A 12 mm steel tube slides through a fitting in the lid of a culture vessel. This part locks it at any height and seals round it when a cap is tightened by hand.

- Datum: the fitting's top face. Its bore is 12.2 mm, opening from 3 mm below the face to 13.6 mm at the face.
- The cap has a 17 mm bore inside and a flat roof with a 12.2 mm hole. Tightened, the roof stands 3 mm above the datum. Its thread has 1 mm pitch.
- The cap is tightened with about 0.7 N m. Half a turn back, the tube should slide at about 5 N.
- Vessel pressure of 0.5 bar pushes the tube up with 6 N.
- It touches the culture and is steamed at 121 °C.
- Yearly need: 300.

Sealing and sliding on the same surface, in steam, suits PTFE: it is slippery, inert and soft enough to close on the tube. It is turned from rod.

The nose has the same taper as the fitting's mouth, 13° a side, and goes 1.5 mm into it. The other half of the mouth stays free, so the nose can be driven deeper. Its wall is only 0.5 mm at the tip and closes easily. The bore is 11.94 mm, a light pinch on the 12 mm tube even before the cap bears.

PTFE creeps under load, so the head is boxed in. At 16.9 mm diameter it fills the cap's 17 mm bore up to the roof, 3 mm above the datum, and can't flow aside. Between nose and head the underside flares upward over 1.5 mm. That keeps the head off the fitting's flat face, so the cap's force goes into the taper.

The part in FreeCAD (millimetres):

```python
"""Harvest cone."""

import FreeCAD as App
import Part
from FreeCAD import Vector

FINE = 1  # pitch of the metric port threads
CONE_WALL, CONE_SEAT, CONE_PINCH = 0.8, 3, 0.06
HARVEST_D = 12
HARVEST_THREAD = 18
BIG_CAP_HEIGHT = 9.5
BIG_CAP_ROOF = 1.5
BIG_CAP_GRIP = 5


def turned(*points):
    """Revolves an outline of (diameter, z) points about the z axis."""
    corners = [Vector(d / 2, 0, z) for d, z in points]
    outline = Part.makePolygon(corners + corners[:1])
    return Part.Face(outline).revolve(Vector(0, 0, 0), Vector(0, 0, 1), 360)


d = HARVEST_D
height = BIG_CAP_HEIGHT - BIG_CAP_ROOF - BIG_CAP_GRIP
thread = HARVEST_THREAD

mouth, head = d + 2 * CONE_WALL, thread - FINE - 0.1
bore = d - CONE_PINCH
cone = turned(
    (bore, -CONE_SEAT / 2),
    (mouth - CONE_WALL + 0.1, -CONE_SEAT / 2),
    (mouth, 0),
    (head, 1.5),
    (head, height),
    (bore, height),
)

result = cone
Part.show(result)
```
